Two swivelling casters carry the nose of a 14 kg robot mower, and each needs a fork between its wheel and its upright steel stem. Measured from the ground on the swivel's axis, the stem's knurled 10 mm end fills heights 93 to 103 mm, where its collar rests on the fork, and the chassis begins at 105 mm; the wheel, 90 mm in diameter and 33 mm over its hub, whose larger face is also 33 mm across, turns on a 6 mm pin, 45 mm up and 22 mm behind the axis. The fork turns right round within a radius of 70 mm in wet grass and grit, and in the worst case one caster takes the whole mower, 140 N; 100,000 forks are needed a year.

At 140 N and 22 mm of trail the stem levers on its socket with 3.1 N·m. Over a socket 10 mm long and 10 mm wide the peak pressure is 6 × 3,080 / (10 × 10²) = 18 MPa, which glass-filled nylon stands and a softer plastic would creep under. It doesn't rust, and injection moulding suits 100,000 a year.

The socket is an 18 mm boss, braced by ribs across the crown that stay below the chassis. The crown's underside is 93 mm up, 3 mm over the wheel.

Both arms are nearly 4 mm thick at the pin and taper from the broad crown to a rounded end, so grass finds little to wrap round. Their inner faces open downward from 33 mm, which gives the mould its draft and the hub just under 0.5 mm of play each side at the pin, but only 0.3 mm at the top edge of its larger face. Two side pins in the mould form the axle holes.

The model, in FreeCAD:

```python
"""Caster fork. z runs up the swivel's axis and x forward. The ground under the caster lies at z = 12, so each z is 12 mm more than the height above the ground."""

import math
import FreeCAD as App
import Part
from FreeCAD import Vector

PLATE_Z = 12  # the ground under the caster
CASTER_R, CASTER_W, TRAIL = 45, 30, 22
CASTER_Z = PLATE_Z + CASTER_R
CROWN_Z = 105
COLLAR_Z = 115
STEM_D = 10
FORK_W = 21.3


def lean(height, draft):
    return abs(height) * math.tan(math.radians(draft))


def rounded(corners):
    """A closed wire of lines and arcs through corners (point, radius)."""
    bends = []
    for k, (at, r) in enumerate(corners):
        if not r:
            bends.append([at])
            continue
        a = (at - corners[k - 1][0]).normalize()
        b = (corners[(k + 1) % len(corners)][0] - at).normalize()
        turn = a.getAngle(b)
        reach = r * math.tan(turn / 2)
        middle = at + (b - a).normalize() * (r / math.cos(turn / 2) - r)
        bends.append([at - a * reach, middle, at + b * reach])
    edges = []
    for bend, onward in zip(bends, bends[1:] + bends[:1]):
        if len(bend) == 3:
            edges.append(Part.Arc(*bend).toShape())
        edges.append(Part.LineSegment(bend[-1], onward[0]).toShape())
    return Part.Wire(edges)


def pad(length, width, z0, z1, draft=1.0):
    """A block about the origin, narrowing from z0 to z1 by its draft."""
    wires = []
    for z, inset in ((z0, 0), (z1, lean(z1 - z0, draft))):
        x, y = length / 2 - inset, width / 2 - inset
        wires.append(Part.makePolygon([Vector(-x, -y, z), Vector(x, -y, z), Vector(x, y, z), Vector(-x, y, z), Vector(-x, -y, z)]))
    return Part.makeLoft(wires, True, True)


def rib(a, b, thickness, z0, z1, draft=0.55):
    """A rib from a to b, with its root at z0."""
    a, b = Vector(*a), Vector(*b)
    way = b - a
    shape = pad(way.Length, thickness, z0, z1, draft)
    angle = math.degrees(math.atan2(way.y, way.x))
    shape.Placement = App.Placement((a + b) * 0.5, App.Rotation(Vector(0, 0, 1), angle))
    return shape


def across(profile, y0, y1):
    """A side profile of (x, z, radius), drawn from y0 to y1."""
    wire = rounded([(Vector(x, y0, z), r) for x, z, r in profile])
    return Part.Face(wire).extrude(Vector(0, y1 - y0, 0))


def along(profile, x0, x1):
    """A cross profile of (y, z, radius), drawn from x0 to x1."""
    wire = rounded([(Vector(x0, y, z), r) for y, z, r in profile])
    return Part.Face(wire).extrude(Vector(x1 - x0, 0, 0))


top, inner = CROWN_Z + 4, CASTER_W / 2 + 1.5
fork = across([(-TRAIL - 16.5, top, 0), (14, top, 0), (13.5, CROWN_Z - 4, 0), (-TRAIL + 7.6, CASTER_Z - 14, 13.9), (-TRAIL - 13.8, CASTER_Z - 14, 12)], -25, 25)
fork = fork.common(pad(120, 2 * FORK_W, top, 30, draft=0.55))
fork = fork.cut(along([(-inner - 0.7, 30, 0), (inner + 0.7, 30, 0), (inner, CROWN_Z, 2), (-inner, CROWN_Z, 2)], -60, 60))

boss_r, boss_h = (STEM_D + 8) / 2, COLLAR_Z - top + 1
boss = Part.makeCone(boss_r, boss_r - lean(boss_h, 1), boss_h, Vector(0, 0, top - 1))
ribs = [rib((0, 0), end, 2.8, top - 1, COLLAR_Z - 1) for end in ((-34, 16), (-34, -16), (0, 19), (0, -19))]
fork = fork.multiFuse([boss] + ribs).removeSplitter()

stem_hole = Part.makeCylinder(STEM_D / 2, COLLAR_Z - CROWN_Z, Vector(0, 0, CROWN_Z))
axle_hole = Part.makeCylinder(6.1 / 2, 120, Vector(-TRAIL, -60, CASTER_Z), Vector(0, 1, 0))
fork = fork.cut(stem_hole).cut(axle_hole).removeSplitter()

result = fork
Part.show(result)
```
